A small ball check valve, a pressed-in cartridge 2.5 mm across and 7 mm long, has to sit deep in an air passage of a prosthetic knee and still be replaceable. This part holds it there. Depths are from the passage's mouth: a 5.6 mm bore to 4.2 mm, an M5 x 0.5 thread to 11 mm, a 4.5 mm hole to 25.5 mm, then a 4 mm hole to 33 mm. Air must flow between the bottom of the passage and an opening in its side at 22.6 mm, only through the valve, at up to 15 bar, and none may escape at the mouth. Workshops remove the part with a hexagon key. Each knee uses two, 1,000 a year.

The part is a long hollow screw, turned from 303 stainless, which machines well in small drillings and does not rust in moist air.

The cartridge slides into the nose, in a bore reamed to 2.52 mm. A press fit in a 2.45 mm bore would be too tight: the cartridge is stainless steel too, and 0.05 mm is 2% of its diameter, where such steel yields at about 0.2%, so pressing would crush the cartridge or swell the nose. Even 0.01 mm of grip would be 0.4%. Instead a band of retaining compound 3 mm wide round the cartridge's middle, clear of both ends, holds and seals it. That is enough, as 15 bar pushes on the cartridge with only 7 N, or 0.3 N/mm² on the band's 24 mm², and such compounds hold 10 N/mm² or more. Above the bore a 1.5 mm drilling meets a cross hole at 22.6 mm. Round the cross hole I turn a 3.4 mm waist, so air reaches the side opening wherever the thread happens to stop. The ring left in the 4.5 mm hole is 6.8 mm².

A 45 degree cone between the 3.8 mm nose and the 4.4 mm stem is screwed down on the step where the hole narrows to 4 mm. That metal seat forces all the air through the valve. An O-ring in the 5.5 mm head, 2.1 mm down, closes the mouth. The head lies 0.3 mm below the surface and has a 2.5 mm hexagon socket.

The model, in build123d:

```python
"""Valve carrier."""

import math
from build123d import *

EDGE = 0.5
SMALL_EDGE = 0.3
BAND_D = 41
PASSAGE_THREAD = 5
PASSAGE_PITCH = 0.5
PASSAGE_SEAT_L, PASSAGE_D, PASSAGE_L = 25.5, 4, 33  # depth of the step that the carrier seals on; bore and depth below it
NEEDLE_BORE = 5.6
NEEDLE_HEAD = NEEDLE_BORE - 0.1
NEEDLE_RELIEF = 1
NEEDLE_HEX = 2.5
NEEDLE_HEX_DEPTH = 2
NEEDLE_SEAL = (4, 1)
NEEDLE_GROOVE_W = 1.3
CHECK_D = 2.5
CHECK_L = 7
CARRIER_SUNK, CARRIER_SEAL_AT, CARRIER_HEAD_L, CARRIER_THREAD_L, CARRIER_L = 0.3, 2.1, 3.7, 9.7, 31.5
CARRIER_D, CARRIER_NOSE, CHECK_PLAY = 4.4, 3.8, 0.02  # the cartridge slides into its reamed bore, and retaining compound holds it
CARRIER_WAIST, CARRIER_WAY, CARRIER_WAY_AT = (3.4, 21, 24.2), 1.5, 22.6  # waist (diameter, from, to), and the air's drillings: their diameter, and the depth of the cross hole, level with the opening in the passage's side
ACROSS = (90, 0, 0)  # turns a piece's z to -y, the near side


def half_section(points):
    """The face on XZ inside points (radius, z), to be revolved about z."""
    with BuildSketch(Plane.XZ) as section:
        Polygon(*points, align=None)
    return section.sketch.face()


def point_of(d, angle=118):
    """Height of a drill's point."""
    return d / 2 / math.tan(math.radians(angle / 2))


def drilled(d, depth, angle=118):
    """What a drill takes out, from z = 0 down."""
    with BuildPart() as hole:
        revolve(half_section([(0, 0), (0, -depth - point_of(d, angle)), (d / 2, -depth), (d / 2, 0)]))
    return hole.part


def socket_pilot(flats, depth):
    """Size and depth of the hole that a hexagon socket is broached from."""
    return flats + 0.1, depth + 0.4


def hex_socket(flats, depth):
    """A broached socket with its pilot hole, from z = 0 down."""
    with BuildPart() as socket:
        with BuildSketch():
            RegularPolygon(flats / 2, 6, major_radius=False)
        extrude(amount=-depth)
        add(drilled(*socket_pilot(flats, depth), 140))
    return socket.part


PASSAGE = [(PASSAGE_THREAD - PASSAGE_PITCH, PASSAGE_SEAT_L), (PASSAGE_D, PASSAGE_L)]  # (diameter, depth)


def ends(radius, low, high, edge=EDGE):
    return [(radius - edge, low), (radius, low + edge), (radius, high - edge), (radius - edge, high)]


def groove(d, at, width):
    return d, at - width / 2, at + width / 2


def turned(profile, grooves=(), bore=0):
    """A profile revolved about z, less its grooves and a through bore."""
    with BuildPart() as piece:
        revolve(half_section([(bore / 2, profile[0][1]), *profile, (bore / 2, profile[-1][1])]))
        for d, low, high in grooves:
            revolve(half_section([(d / 2, low), (BAND_D, low), (BAND_D, high), (d / 2, high)]), mode=Mode.SUBTRACT)
    return piece.part


CARRIER_SEAT = (PASSAGE_D / 2, -PASSAGE_SEAT_L - point_of(PASSAGE[0][0] - PASSAGE_D))  # the edge in the passage that its cone is screwed down on
CARRIER = [*ends(CARRIER_NOSE / 2, -CARRIER_L, 0, 0.2)[:2], *[(d / 2, CARRIER_SEAT[1] + d / 2 - CARRIER_SEAT[0]) for d in (CARRIER_NOSE, CARRIER_D)],
           (CARRIER_D / 2, -CARRIER_THREAD_L - SMALL_EDGE), (PASSAGE_THREAD / 2, -CARRIER_THREAD_L), (PASSAGE_THREAD / 2, -CARRIER_HEAD_L),
           (NEEDLE_HEAD / 2, -CARRIER_HEAD_L), *ends(NEEDLE_HEAD / 2, 0, -CARRIER_SUNK, SMALL_EDGE)[2:]]
CARRIER_RELIEF = (PASSAGE_THREAD - 0.7, -CARRIER_HEAD_L - NEEDLE_RELIEF, -CARRIER_HEAD_L)
CARRIER_GROOVES = [(CARRIER_WAIST[0], -CARRIER_WAIST[2], -CARRIER_WAIST[1]), CARRIER_RELIEF, groove(NEEDLE_SEAL[0], -CARRIER_SEAL_AT, NEEDLE_GROOVE_W)]
CARRIER_BORES = [(CHECK_D + CHECK_PLAY, CHECK_L + 0.1), (CARRIER_WAY, CARRIER_L - CARRIER_WAY_AT + EDGE)]  # (diameter, depth) from the nose

with BuildPart() as carrier:
    add(turned(CARRIER, CARRIER_GROOVES))
    with Locations((0, 0, -CARRIER_SUNK)):
        add(hex_socket(NEEDLE_HEX, NEEDLE_HEX_DEPTH), mode=Mode.SUBTRACT)
    with Locations(Location((0, 0, -CARRIER_L), (180, 0, 0))):
        for d, depth in CARRIER_BORES:
            add(drilled(d, depth), mode=Mode.SUBTRACT)
    with Locations(Location((0, 0, -CARRIER_WAY_AT), ACROSS)):
        Cylinder(CARRIER_WAY / 2, CARRIER_D, mode=Mode.SUBTRACT)

result = carrier.part
```
